- Closes the SIM card slot in the side of a robot's satellite receiver, against hose jets (IPX5).
- Datum: the slot's centre on the wall's outer face.
- The slot is 14 x 4 mm with 1.5 mm corners and widens outward by 3 degrees a side. The cast aluminium wall is 3 mm thick there.
- Round the slot is a recess of 26 x 11 mm, about 1 mm deep, with a nick for a fingernail above it.
- The wall is curved and leans outward by about 23 degrees. The outside should stay flush.
- A card holder begins 7.8 mm behind the outer face.
- Opened by hand a few times a year.
- 5 to 45 °C, sun; 2,000 a year.

A soft plug seals the slot without screws or a separate ring. Silicone stays elastic in sun and cold, and is pressed in a simple two-part mould.

The plug is 0.15 mm larger than the slot on every side, a squeeze of about 7 % across its height. It tapers with the slot, so it starts easily and tightens as it goes in. It reaches about 5.8 mm inward, past the wall but short of the card holder.

The flap itself is 25.6 x 10.6 mm and about 1 mm thick. It has 0.2 mm of play round it in the recess and follows the wall's curve, so it lies flush and a jet finds little to lift. The nick in the wall gives a fingernail its upper rim.

It has no strap. Only the squeeze of the plug holds it, so it can be mislaid while open.

The part in build123d (millimetres):

```python
"""Card flap. Lies flush in the base's side; its plug seals the slot.

Drawn where it sits on the robot: x outward, y along the slot, z up. The slot's centre on the outer face is at about (100.8, -23, 345).
"""

from functools import cache
from build123d import *

DOME_Y = -38
DOME_D = 213
DOME_Z = 362
BASE_Z, BASE_FACE_Y = 326, -116
BASE_ROWS = [(BASE_Z, 88, -49), (335, 97, -44), (347, 103, -40), (DOME_Z, 106.2, DOME_Y)]  # z, radius, y of the centre
BASE_LIP = 4
FLAP_X = 100
FLAP_Y = -23
FLAP_Z = 345
FLAP_W = 26
FLAP_H = 11
FLAP_T = 1
CARD_SLOT = (14, 4)
FLAP_GRIP = 0.15
FLAP_PLUG = 5


def rectangle(x0, x1, y0, y1):
    return [(x0, y0), (x1, y0), (x1, y1), (x0, y1)]


def figure(points, inset=0, radius=0):
    """A closed outline, drawn in by inset and rounded at its corners."""
    turning = sum(a[0] * b[1] - a[1] * b[0] for a, b in zip(points, [*points[1:], points[0]]))
    with BuildSketch() as sketch:
        Polygon(*(points if turning > 0 else points[::-1]), align=None)
        if inset:
            offset(amount=-inset, kind=Kind.INTERSECTION)
        if radius:
            fillet(sketch.vertices(), radius)
    return sketch.sketch


def drafted(outline, z0, z1, angle, at=None):
    """The outline drawn from z0 to z1; true to size at height `at`, it narrows upward by angle."""
    with BuildPart() as body:
        extrude(Pos(0, 0, z0) * outline, amount=z1 - z0, dir=(0, 0, 1))
        draft([f for f in body.faces() if abs(f.normal_at().Z) < 1e-6], Plane.XY.offset(z0 if at is None else at), angle)
    return body.part


def along(axis, at=(0, 0, 0), x_dir=None):
    """The place whose z axis points along axis."""
    return Location(Plane(origin=at, z_dir=axis, x_dir=x_dir or ((1, 0, 0) if abs(axis[0]) < 0.9 else (0, 0, 1))))


@cache
def bowl_body(inset=0):
    """The receiver's base: a bowl with a flat face toward -y, under a round lip."""
    with BuildPart() as body:
        for z, radius, y in [(BASE_Z - 6, 80, -53), *BASE_ROWS, (DOME_Z + 6, 106.9, DOME_Y)]:
            with BuildSketch(Plane.XY.offset(z)):
                with Locations((0, y)):
                    Circle(radius - 1.2 * inset)
        loft()
        split(bisect_by=Plane.XY.offset(BASE_Z + inset), keep=Keep.TOP)
        split(bisect_by=Plane.XY.offset(DOME_Z + max(inset, 0)), keep=Keep.BOTTOM)
        lip, foot = DOME_Z - BASE_LIP + inset, BASE_Z - 10
        face = figure([(BASE_FACE_Y + 1.9 * inset, foot), (BASE_FACE_Y + 1.4 * inset, lip), (-DOME_D, lip), (-DOME_D, foot)])
        extrude(Plane.YZ * face, amount=DOME_D, both=True, mode=Mode.SUBTRACT)
    return body.part


FLAP = along((1, 0, 0), (FLAP_X, FLAP_Y, FLAP_Z), (0, 1, 0))


def flap_prism(width, height, radius, start, end, rise=0):
    """Runs outward through the base's wall at the flap, and widens that way."""
    outline = figure(rectangle(-width / 2, width / 2, rise - height / 2, rise + height / 2), 0, radius)
    return FLAP * drafted(outline, start, end, -3, at=0)


with BuildPart() as flap:
    add(flap_prism(FLAP_W - 0.4, FLAP_H - 0.4, 1.8, -8, 8))
    add(bowl_body(), mode=Mode.INTERSECT)
    add(bowl_body(FLAP_T), mode=Mode.SUBTRACT)
    add(flap_prism(*[size + 2 * FLAP_GRIP for size in CARD_SLOT], 1.5 + FLAP_GRIP, -FLAP_PLUG, 8) & bowl_body(FLAP_T / 2))

result = flap.part
```
